Under a racing quadcopter hangs a battery of 190 g, 75 x 35 x 35 mm, its length fore and aft. This part lies between it and the flat lower plate. Sizes in mm from the plate's centre, y forward.

- Screw heads, 3.8 across, stand 1 proud of the plate at x ±10, y ±10 and ±22. A key must reach them.
- More heads at x ±10, y ±42 must stay free.
- A strap, 20 wide and 1.4 thick, comes down through two plate slots, 2.5 x 22, at x ±4.75, and goes out sideways round the battery. It carries 18 N.
- Two hook-and-loop tapes, 32 x 20, at y ±22, keep the battery from sliding. They are punched 4.3 wide over the screw heads.
- The plate is 40 wide at its middle.
- Use is outdoors, with storage at up to 60 °C.
- 100 are needed a year.

Screw heads that stand 1 mm proud would press into a soft battery, so the pad is 3 mm thick and has eight 4.3 mm holes over them. A key reaches the screws through the same holes. At 70 x 40 mm it matches the plate's waist and stops short of the heads at y ±42.

It is PETG, which stands the 60 °C, printed on the face that is stuck to the plate. The channel and the bevelled edge then face up and need no support.

The strap comes through two slots that match the plate's. A channel 22 mm long and 2 mm deep runs across the full width, so the strap can slant out to the battery's sides and draw it up against the pad. A 1 mm skin is left above the channel.

The battery is 5 mm longer than the pad and lies over its end edges. A 2 mm chamfer keeps a sharp corner off its wrap.

The model, in build123d:

```python
"""Battery protector. z points up: the battery's side is z = 0, and the plate's underside lies on z = 3."""

from build123d import *

PAD_L, PAD_W, PAD_T = 70, 40, 3
BRIDGE_W, SLOT_W, SLOT_L, PAD_SKIN = 7, 2.5, 22, 1  # the strap's way round the plate's bridge, between the two slots, and through the pad
CORNERS = [(1, -1), (1, 1), (-1, 1), (-1, -1)]  # signs of x and y for the four screws of a square
STATION = 20
STATION_PITCH = 32
M2_HEAD_SEAT = 4.3
LOW = (Align.CENTER, Align.CENTER, Align.MIN)


def station_holes(y):
    return [(sx * STATION / 2, y + sy * STATION / 2) for sx, sy in CORNERS]


BOARD_SCREWS = [hole for k in (0, 1, -1) for hole in station_holes(k * STATION_PITCH)]


def strap_slots():
    with BuildSketch(mode=Mode.PRIVATE) as slots:
        with GridLocations(BRIDGE_W + SLOT_W, 0, 2, 1):
            RectangleRounded(SLOT_W, SLOT_L, 0.8)
    return slots.sketch


with BuildPart() as pad:
    with BuildSketch():
        RectangleRounded(PAD_W, PAD_L, 4)
    extrude(amount=PAD_T)
    chamfer(pad.edges().group_by(Axis.Z)[0], 2)
    with Locations(*[hole for hole in BOARD_SCREWS if abs(hole[1]) < PAD_L / 2]):  # room for the screw heads
        Cylinder(M2_HEAD_SEAT / 2, PAD_T, align=LOW, mode=Mode.SUBTRACT)
    Box(PAD_W, SLOT_L, PAD_T - PAD_SKIN, align=LOW, mode=Mode.SUBTRACT)  # the strap slants out through this channel, and so draws the pack up against the pad
    extrude(strap_slots(), amount=PAD_T, mode=Mode.SUBTRACT)

result = pad.part
```
